The back of a folding screen holds the display and its boards. The front frame closes over it.

Datum: the hinge axis; screen shut, face down; y to the rear, z up.
- Nothing above z 16.4.
- Frame: inner faces x ±216.9, y -362 and 3. M3 from outside at z 6: sides y -75, -25; front x ±92.
- Display: x ±215.2, z -2 to 8; M3 side threads at y -300 and -140, z 3.
- Handle plate behind the frame's front: x ±76, y -362 to -360, z -2 to 14.
- Hinges: M3 at x ±151, y -71, -58, -45; 19.5 N m each. Open, a fixed horn at x ±158 to 160 reaches in to y -10.
- Boards, M3 supports: (-74 ±29, -56 ±15.5) and (60 ±61, -50 ±24).
- Earth stud M4: (-132, -24).
- Must be light. 3,000 a year.

A shallow tray of 1 mm DC01 is stiff enough once its edges are bent, and light enough to lift. It is turret-punched, bent and powder-coated after welding.

The outer face lies at z 16. Side flanges 18.5 deep stand 0.4 from the display, which hangs on four countersunk M3 screws through them. The heads must be flush, because the frame passes only 0.3 outside.

The front flange is in two pieces, starting at x ±80, so the handle plate has its place between them. Extruded M3 threads in the flanges take the frame's screws without loose nuts.

At the rear, two slots 5 wide let the hinge horns in when the screen is open. Holes of 3.4 leave room behind the hinge screws, whose load is taken by plates welded inside. Clinched standoffs hold both boards, so no screw head shows on the back.

The model, in OpenSCAD:

```openscad
// Back shell.

$fn = 96;
eps = 0.01;

SIDES = [1, -1];  // right, left
BEND_R = 1;
SUNK = [3.4, 4.8];  // hole and head of the undercut countersunk M3 screws
COLLAR_H = 1.1;  // M3 thread in 1 mm sheet
STANDOFF_D = 4.2;
DECK_Z = 20;
PAD_T = 2;
PIVOT = [0, 368, 27];
LID_T = 1;
LID_Y = [-363, 4];
FACE_Z = DECK_Z + PAD_T - PIVOT[2];
BACK_Z = 16;
SCREEN_Y = -220;
LCD = [430.4, 254.6, 10];
FOAM_T = 3;
LCD_PLAY = 0.4;  // a side
SHELL_X = LCD[0] / 2 + LCD_PLAY + LID_T;
SHELL_Y = LID_Y[0] + LID_T + 0.2;
LCD_Z = FACE_Z + LID_T + FOAM_T * 2 / 3;
LCD_SCREWS = [for (s = SIDES) [SCREEN_Y + s * 80, LCD_Z + LCD[2] / 2]];
EDGE_Z = 6;
EDGE_SCREWS_Y = [-75, -25];
EDGE_SCREW_X = 92;
MENU_AT = [-74, -56];
MENU_HOLES = [for (s = SIDES, t = SIDES) [s * 29, t * 15.5]];
SCALER_AT = [60, -50];
SCALER = [130, 56];
SCALER_HOLES = [for (s = SIDES, t = SIDES) [s * (SCALER[0] / 2 - 4), t * (SCALER[1] / 2 - 4)]];
HANDLE_SCREW_X = 61;
HINGE_X = 158;
LEAF_Y = [-77, -10];
SEAT_HOLES = [for (k = [0:2]) [9, 5 + 13 * k]];
LID_SEAT = [142, LEAF_Y[0] + 1];  // inner front corner
LEAF_SCREWS = [for (p = SEAT_HOLES) LID_SEAT + p];
GROMMET_R = 5;
LID_GROMMETS = [for (x = [-114, -132]) [x, LID_Y[1], BACK_Z - LID_T - GROMMET_R]];  // video, earth
LID_STUD = [LID_GROMMETS[1][0], -24, BACK_Z];

e = BEND_R + LID_T;
depth = 18.5;
end = LID_Y[1] - LID_T - 0.5;
front_x = [HANDLE_SCREW_X + 19, SHELL_X - e - 5];

function arc(centre, r, from, to, n = 24) =
    [for (i = [0:n]) let (a = from + (to - from) * i / n) centre + r * [cos(a), sin(a)]];

// A bend and its leg; the origin is on the outer corner line, x looks inward and the leg hangs along -y.
module flange(length, height, t, r = BEND_R) {
    c = r + t;
    linear_extrude(length)
        polygon(concat(
            arc([c, -c], c, 180, 90),
            [[c + eps, 0], [c + eps, -t]],
            arc([c, -c], r, 90, 180),
            [[t, -height], [0, -height]]
        ));
}

// through the sheet and its collar
module hole(d) {
    cylinder(d = d, h = 10, center = true);
}

// 90 degree countersink, head at z = 0
module csk_hole(d, head) {
    hole(d);
    translate([0, 0, -head / 2])
        cylinder(r1 = 0, r2 = head / 2 + eps, h = head / 2 + eps);
}

// the right half: sheet, side flange and front flange
module sheet() {
    translate([-eps, SHELL_Y + e, BACK_Z - LID_T])
        cube([SHELL_X - e + eps, end - SHELL_Y - e, LID_T]);
}

module handle_edge() {
    translate([-eps, SHELL_Y, BACK_Z - LID_T])
        cube([HANDLE_SCREW_X + 14 + eps, e + eps, LID_T]);
}

module side() {
    translate([SHELL_X, SHELL_Y + e, BACK_Z])
        rotate([90, 0, 180])
            flange(end - 1 - SHELL_Y - e, depth, LID_T);
}

module front() {
    translate([front_x[0], SHELL_Y, BACK_Z])
        rotate([90, 0, 90])
            flange(front_x[1] - front_x[0], depth, LID_T);
}

module hinge_slot() {
    translate([HINGE_X - 1.5, LEAF_Y[1] - 1.5, 0])
        cube([5, end - LEAF_Y[1] + 1.5 + eps, BACK_Z + eps]);
}

// extruded, tapped holes that rise inward
module side_collars() {
    for (y = EDGE_SCREWS_Y)
        translate([SHELL_X - LID_T + eps, y, EDGE_Z])
            rotate([0, -90, 0])
                cylinder(d = 3 + LID_T, h = COLLAR_H + eps);
}

module front_collar() {
    translate([EDGE_SCREW_X, SHELL_Y + LID_T - eps, EDGE_Z])
        rotate([-90, 0, 0])
            cylinder(d = 3 + LID_T, h = COLLAR_H + eps);
}

module half_shell() {
    difference() {
        union() {
            sheet();
            handle_edge();
            side();
            front();
            side_collars();
            front_collar();
        }
        hinge_slot();
        for (y = EDGE_SCREWS_Y)
            translate([SHELL_X, y, EDGE_Z]) rotate([0, 90, 0]) hole(3);
        for (p = LCD_SCREWS)
            translate([SHELL_X, p[0], p[1]]) rotate([0, 90, 0]) csk_hole(SUNK[0], SUNK[1]);
        translate([EDGE_SCREW_X, SHELL_Y, EDGE_Z]) rotate([90, 0, 0]) hole(3);
        for (p = LEAF_SCREWS)
            translate([p[0], p[1], BACK_Z]) hole(3.4);
    }
}

module shell() {
    half_shell();
    mirror([1, 0, 0]) half_shell();
}

// standoffs and earth stud
difference() {
    shell();
    for (p = MENU_HOLES)
        translate([MENU_AT[0] + p[0], MENU_AT[1] + p[1], BACK_Z]) hole(STANDOFF_D);
    for (p = SCALER_HOLES)
        translate([SCALER_AT[0] + p[0], SCALER_AT[1] + p[1], BACK_Z]) hole(STANDOFF_D);
    translate(LID_STUD) hole(4);
}
```
